An empty slat belt comes off a tension wheel, hangs free, and must be taken over smoothly by a pair of level rails. This part is the entry rail. As the wheel moves, the belt arrives anywhere from level to 9° of slope, with up to 700 N in its chain. Measure from the joint with the next rail and from the chain's pin line. That rail reaches from 10 mm on the deck side of the line to 59 mm on the other. The frame's cross plate, 29 to 34 mm before the joint, has a slot whose floor is at 59 mm. A bought track with a groove for the chain's bearings clips over the deck-side edge of 4.76 mm bar, and must be kept from creeping. 800 a year.

A straight rail would meet a sloping belt with a kink, so this one bends away in its own plane. Its edges are arcs about one centre, with the pin line at 1000 mm radius. They run through 14°, which leaves 5° beyond the steepest arrival. At 9° the chain presses on the pair with 700 x sin 9° = 110 N, which is little for a deep bar.

The shape is flat, so it is laser-cut from 4.76 mm steel, the thickness that the track grips, and needs no bending. The deck-side edge keeps 10 mm from the pin line all along, as on the next rail.

The other edge ends in a straight foot 35 mm long, which sits in the cross plate's slot for welding. One M6 thread, 5.5° back from the joint, takes the screw that holds the track.

CAD program (build123d, mm):

```python
"""Base rail, from its joint with the next rail, at Y = 0, and the chain's pin line, at Z = 0. Z points to the deck side, which faces down in the machine.
The rail runs toward -Y and bends toward -Z, away from the deck side, to meet the belt that comes from the tension wheel."""

from math import atan, cos, degrees, pi, radians, sin
from build123d import *

PLATE = 4.76
PLATE_6 = 6.35
BELT_R, RISE, STATIONS, STATION_ANGLE = 650, 711, 34, 45
INFEED_Z, DISCHARGE_Z = 355, 3454
STATION_DROP = RISE * STATION_ANGLE / 360
SLOPE = atan(RISE / (2 * pi * BELT_R))
RAMP_RISE = (DISCHARGE_Z - INFEED_Z - STATIONS * STATION_DROP) / 2
RAMP_R = RAMP_RISE / (1 - cos(SLOPE))
RAMP_RUN = RAMP_R * sin(SLOPE)
CHAIN_PITCH = 19.05
TEETH = 22
WRAP_R = TEETH * CHAIN_PITCH / (2 * pi)
SLATS = 665
SLAT_PITCH = 2 * CHAIN_PITCH
FIRST_SLAT_AT = -2.5
DECK_Z = 33
SHAFT_DROP = DECK_Z + WRAP_R
RAIL_X = 53.8
RAIL_TOP = 10
RAIL_BOTTOM = -59
BASE_SLOPE, DIP_R, DIP_ANGLE = radians(5.5), 1000, radians(14)  # the belt spans free from the tension wheel down to a curved entry, which takes it at 0 to 9 degrees
TRACK_BACK = 62.4
TRACK_SCREW_Z, TRACK_SCREWS_AT = -8, {"infeed": 80, "discharge": 280, "return": 80, "dip": 0, "bottom": 400}  # at one end of each length, and where the belt hangs from it
ARM_Y = 29
ARM_T = PLATE_6
HEAD_Y = 812
X = Vector(1, 0, 0)
Z = Vector(0, 0, 1)
SIDES = (-1, 1)
UP = (Align.CENTER, Align.CENTER, Align.MIN)
CUT = Mode.SUBTRACT


def facing(point, way):
    """A place whose z points that way: a screw's head, a nut's free face."""
    way = Vector(way)
    return Plane(point, x_dir=X if abs(way.X) < 1e-9 else Z.cross(way), z_dir=way).location


def within(frame, places):
    return [frame * p for p in places]


INFEED = Pos(0, -BELT_R, INFEED_Z) * Rot(0, 0, -90)
HELIX_L = STATIONS * STATION_DROP / sin(SLOPE)
BASE_SPAN = (HEAD_Y - (DIP_R - WRAP_R) * sin(BASE_SLOPE)) / cos(BASE_SLOPE)
WHEEL_RISE = BASE_SPAN * sin(BASE_SLOPE) + (DIP_R - WRAP_R) * (1 - cos(BASE_SLOPE))
TAKE_UP = WHEEL_RISE + HEAD_Y - BASE_SPAN - (DIP_R - WRAP_R) * BASE_SLOPE
IDLER_Y = (SLATS * SLAT_PITCH + TAKE_UP - HELIX_L - (DISCHARGE_Z - INFEED_Z) - pi * (2 * WRAP_R + BELT_R / 2)) / 2 - (RAMP_R * SLOPE - RAMP_RUN) - HEAD_Y
IDLER = INFEED * Pos(0, IDLER_Y, -SHAFT_DROP)
RUNS = [
    ("infeed", "straight", IDLER_Y - RAMP_RUN, 0),
    ("sag", "wrap", RAMP_R * SLOPE, -RAMP_R),
    ("spiral", "helix", HELIX_L, BELT_R),
    ("crest", "wrap", RAMP_R * SLOPE, RAMP_R),
    ("discharge", "straight", HEAD_Y - RAMP_RUN, 0),
    ("head", "wrap", WRAP_R * pi / 2, WRAP_R),
    ("return", "straight", DISCHARGE_Z - INFEED_Z - WHEEL_RISE, 0),
    ("corner", "wrap", WRAP_R * (pi / 2 - BASE_SLOPE), WRAP_R),
    ("base", "straight", BASE_SPAN, 0),
    ("dip", "wrap", DIP_R * BASE_SLOPE, DIP_R),
    ("curve", "curve", BELT_R * pi / 2, BELT_R),
    ("bottom", "straight", IDLER_Y, 0),
    ("tail", "wrap", WRAP_R * pi, WRAP_R),
]
RUN = {name: sizes for name, *sizes in RUNS}


def advance(run, s):
    """The belt's place s further along a run."""
    kind, _, r = RUN[run]
    if kind == "straight":
        return Pos(0, s, 0)
    if kind == "wrap":
        return Pos(0, 0, -r) * Rot(-degrees(s / r), 0, 0) * Pos(0, 0, r)
    climb = SLOPE if kind == "helix" else 0
    return Rot(-degrees(climb), 0, 0) * Pos(r, 0, s * sin(climb)) * Rot(0, 0, -degrees(s * cos(climb) / r)) * Pos(-r, 0, 0) * Rot(degrees(climb), 0, 0)


def lay_out_belt():
    """Where each run starts, which slats go most of the next pitch on it, and where each slat stands."""
    starts, slats, places, start, done, loop = {}, {}, {}, IDLER * Pos(0, 0, WRAP_R) * Rot(0, 0, 180), 0, SLATS * SLAT_PITCH
    for name, _, length, _ in RUNS:
        distances = [FIRST_SLAT_AT + k * SLAT_PITCH - done for k in range(SLATS)]
        starts[name] = start
        slats[name] = [k for k, s in enumerate(distances) if 0 <= s + SLAT_PITCH / 2 < length]
        places |= {k: start * advance(name, s % loop) for k, s in enumerate(distances) if s % loop < length}
        start, done = start * advance(name, length), done + length
    return starts, slats, [places[k] for k in range(SLATS)]


RUN_START, RUN_SLATS, SLAT_PLACES = lay_out_belt()


def track_screws(run, side):
    """Through a track's back leg into its rail, from the run's start."""
    return [advance(run, s) * facing((side * TRACK_BACK, 0, TRACK_SCREW_Z), side * X) for name, s in TRACK_SCREWS_AT.items() if name == run]


RAIL_PAIR = [Pos(s * (RAIL_X + PLATE / 2), 0, 0) for s in SIDES]


def boss(places, d, height, mode=Mode.ADD):
    with Locations(*places):
        Cylinder(d / 2, height, align=UP, mode=mode)


def drill(places, d, depth=20):
    """Holes under the heads of screws."""
    boss([p * Pos(0, 0, -depth) for p in places], d, depth + 1, CUT)


def track_holes(run, rail):
    """Tapped for a track's screws, in a flat rail at that place."""
    drill(within(rail.inverse() * RUN_START[run], track_screws(run, 1)), 6)


def at(z, share):
    return -(DIP_R + z) * sin(share * DIP_ANGLE), (DIP_R + z) * cos(share * DIP_ANGLE) - DIP_R

top, bottom = [at(RAIL_TOP, share) for share in (0, 0.5, 1)], [at(RAIL_BOTTOM, share) for share in (1, 0.5, 0.25)]
with BuildPart() as p:
    with BuildSketch(Plane.YZ):
        with BuildLine():
            ThreePointArc(*top)
            Line(top[2], bottom[0])
            ThreePointArc(*bottom)
            Polyline(bottom[2], (-ARM_Y - ARM_T, RAIL_BOTTOM), (0, RAIL_BOTTOM), top[0])
        make_face()
    extrude(amount=PLATE / 2, both=True)
    track_holes("dip", RUN_START["curve"] * RAIL_PAIR[1])

result = p.part
```
